In the carriage of a TV lift, a linear actuator pushes a heavy column upright. Something must take its reaction to the carriage's two cheeks, whose inner faces are 395 mm apart.

Measured from the carriage's middle, its rear face and the room's floor: the actuator's pin is at y = 148, z = 115, held by two 8 mm lugs, 29 mm apart, that will be welded to your piece and to the carriage's floor, whose top is at z = 70. The push is 4.3 kN in use and 8 kN at the actuator's rating, straight toward the rear. Electronics fill the space behind y = 110, and the actuator's eye begins at y = 134.

Above lies a 2 mm sloping cover, its top at z = 153 at the rear face and rising 15.3 degrees forward. It needs three M5 threads at y = 157, x = 0 and ±160. Cables cross at z = 125, x = −155, −120, 75 and 115, each in a grommet for a 20 mm hole. 150 a year.

A flat wall across the carriage would bow under a push in its middle. So I give it a flange along the top, which works edge-on as a beam between the cheeks, while the carriage's floor does the same below. The lugs stand between the two and share the push out.

The wall stands at y = 128, between electronics and actuator. It is 3 mm S355, laser cut, folded once and welded in. The flange runs 44 mm forward at the cover's own slope, so it also seats the cover and holds its three M5 clinch nuts.

The pin is 45 mm up a height of about 120, so the flange gets 0.375 of the push. At 8 kN that is 1.5 kN from each lug, 179 mm from the cheek: 269 N m. On about 940 mm³ at the middle nut's hole that makes 286 MPa, and 154 MPa in use. The four grommet holes are in the wall, clear of the lugs.

The model, in CadQuery:

```python
"""Anchor beam. Takes the actuator's thrust to the cheeks, and carries the sloped cover."""

import math
import cadquery as cq

SEAT = {3: 4.2, 4: 5.4, 5: 6.4, 8: 10.5}  # holes for clinch nuts and standoffs
PANEL_T = 2
GROMMET_HOLE = 20
SHELL_T = 2.5
SHELL_HALF = 200
SHELL_TOP = 220
SHELL_IN = SHELL_HALF - SHELL_T
COVER_T = 2
SLOPE_LOW = 153
SLOPE_END = 245
SLOPE = math.atan2(SHELL_TOP - SLOPE_LOW, SLOPE_END)
SLOPE_SCREWS_X, SLOPE_SCREW_Y = (-160, 0, 160), 157
PAN_Z = 68
PAN_TOP = PAN_Z + PANEL_T
BEAM_T, BEAM_Y, BEAM_END, BEAM_GROMMETS = 3, 128, 172, ((-155, 125), (-120, 125), (75, 125), (115, 125))
ON_SLOPE = cq.Plane(
    origin=(0, SLOPE_SCREW_Y, SLOPE_LOW + SLOPE_SCREW_Y * math.tan(SLOPE)),
    xDir=(1, 0, 0),
    normal=(0, -math.sin(SLOPE), math.cos(SLOPE)),
)


def slope_z(y, under=0):
    """The height of the sloped cover's top at y, or of a plane that lies so far under it."""
    return SLOPE_LOW + y * math.tan(SLOPE) - under / math.cos(SLOPE)


outer = (BEAM_Y, slope_z(BEAM_Y, COVER_T))
inner = (BEAM_Y + BEAM_T, slope_z(BEAM_Y + BEAM_T, COVER_T + BEAM_T))
lip_end = (BEAM_END, slope_z(BEAM_END, COVER_T))
lip_under = (lip_end[0] + BEAM_T * math.sin(SLOPE), lip_end[1] - BEAM_T * math.cos(SLOPE))

beam = (
    cq.Workplane("YZ")
    .polyline([lip_end, outer, (BEAM_Y, PAN_TOP), (BEAM_Y + BEAM_T, PAN_TOP), inner, lip_under])
    .close()
    .extrude(SHELL_IN, both=True)
    .edges(cq.selectors.NearestToPointSelector((0, *outer)))
    .fillet(2 * BEAM_T)
    .edges(cq.selectors.NearestToPointSelector((0, *inner)))
    .fillet(BEAM_T)
)

grommet_holes = (
    cq.Workplane("XZ", origin=(0, BEAM_Y, 0))
    .pushPoints(BEAM_GROMMETS)
    .circle(GROMMET_HOLE / 2)
    .extrude(-BEAM_T)
)
screw_holes = (
    cq.Workplane(ON_SLOPE)
    .pushPoints([(x, 0) for x in SLOPE_SCREWS_X])
    .circle(SEAT[5] / 2)
    .extrude(-10)
)

result = beam.cut(grommet_holes).cut(screw_holes)
```
